We need a flexible disc that acts as a valve in damper oil. Three go into each unit, 60,000 a year.

One works alone as a return valve. It lies on a flat plate whose 4 mm ports sit on a 26 mm circle, and a ring 16 mm across clamps its middle. It must lift at low pressure, shut by its own spring and let oil pass round its rim inside a 36 mm bore. It sits on an 11.9 mm spindle.

The other two lie in a stack between discs of 36 mm and 28 mm, and bend with them in fast compression. That spindle is 11.96 mm. The discs flex at every wheel movement for the life of the vehicle.

Low opening pressure and endless bending both point to thin, hard spring steel. I blank the disc from hardened strip and brush off the burr, because a burr would hold it off its seat.

The ports reach out to 30 mm across, so a 32 mm disc covers them with a 1 mm land all round. It also leaves 2 mm a side to the 36 mm bore for the oil. The hole is 12.1 mm. On the looser spindle the disc can sit 0.1 mm off centre, which the land easily covers.

Thickness sets the feel, since bending stiffness goes with its cube. At 0.15 mm the disc lifts easily; at 0.3 mm it would need eight times the pressure for the same lift.

The model, in CadQuery:

```python
"""Thin shim 32."""

import cadquery as cq

SHIM_BORE = 12.1
THIN = 0.15
CHECK_SHIM = 32


def ring(d, bore, height):
    return cq.Workplane("XY").circle(d / 2).circle(bore / 2).extrude(height)


def make_shim(d, thickness):
    return ring(d, SHIM_BORE, thickness)


result = make_shim(CHECK_SHIM, THIN)
```
